Please design the plate that shows the ratings of a vacuum pump. It is fixed to a curved sheet carrier on the pump's warm barrel, inside a cabinet, and must stay readable through yearly cleaning with solvent.

The carrier's outer face has a radius of 66 mm about the barrel's axis. It supports the plate over 62° of arc and 75 mm of height; don't overhang it. Measured from the middle of that face, four pilot holes for 2.2 mm tapping screws lie at ±28° and ±34 mm. The screw heads are 4.2 mm across. The plate carries no load but its own weight. Yearly need: 200.

Solvent and warmth rule out a printed plastic label, so this is bare stainless sheet. With no load to carry, 0.5 mm is enough, and it rolls easily to the carrier's 66 mm radius.

The blank is laser-cut with its holes and engraved, then rolled and tumbled to take off the burrs. It covers the whole supported face, 62° by 75 mm, for the most room for text.

A blank plate would show no ratings at all, so the outer face bears them in three lines: 100 V and 800 W for the heater, 3 bar for the cooling water and 6 bar for the valve's air. Even the small letters are over 3 mm high. They are laser-engraved 0.1 mm deep while the blank is still flat, so that neither tumbling nor solvent takes them off, and 0.4 mm of sheet is left under them.

The four holes are 2.6 mm. That gives the 2.2 mm screws 0.2 mm all round, for small errors in rolling, and still leaves 0.8 mm of plate under the edge of each 4.2 mm head. The hole centres lie 3.5 mm from the edges.

The model, in build123d:

```python
"""Rating plate."""

from math import radians
from build123d import *

PLATE_R = 66
PLATE_T = 0.5
PLATE_MARGIN = 3.5
PLATE_HOLE = 2.6
RATING = (62, 75)
TEXT = ("100 V 800 W", "Water 3 bar", "Air 6 bar")
TEXT_SIZE, TEXT_PITCH, TEXT_DEPTH = 7, 12, 0.1  # engraved while the blank is flat
ALONG_X = Rot(Y=90)


def radial(d, z, angles):
    """Places on a round wall, their z pointing outward."""
    return [Rot(Z=angle) * Pos(d / 2, 0, z) * ALONG_X for angle in angles]


def pierce(places, d, depth=6):
    with Locations(places):
        Cylinder(d / 2, 2 * depth, mode=Mode.SUBTRACT)


def plate_screws(arc, height):
    angle = arc / 2 - PLATE_MARGIN / radians(PLATE_R)
    return [place for side in (-1, 1) for place in radial(2 * (PLATE_R + PLATE_T), side * (height / 2 - PLATE_MARGIN), (-angle, angle))]


def curved_plate(arc, height):
    with BuildPart() as part:
        with BuildSketch(Plane.XZ.rotated((0, 0, -arc / 2))), Locations((PLATE_R + PLATE_T / 2, 0)):
            Rectangle(PLATE_T, height)
        revolve(revolution_arc=arc)
        pierce(plate_screws(arc, height), PLATE_HOLE)
    return part.part


def lettering():
    """What the laser takes out of the outer face; the text reads from outside."""
    with BuildPart() as part:
        with BuildSketch(Plane.YZ):
            for row, line in enumerate(TEXT):
                with Locations((0, TEXT_PITCH * ((len(TEXT) - 1) / 2 - row))):
                    Text(line, TEXT_SIZE)
        extrude(amount=PLATE_R + 2 * PLATE_T)
        Cylinder(PLATE_R + PLATE_T - TEXT_DEPTH, RATING[1], rotation=(0, 0, 180), mode=Mode.SUBTRACT)
    return part.part


def make_rating_plate():
    with BuildPart() as part:
        add(curved_plate(*RATING))
        add(lettering(), mode=Mode.SUBTRACT)
    return part.part


result = make_rating_plate()
```
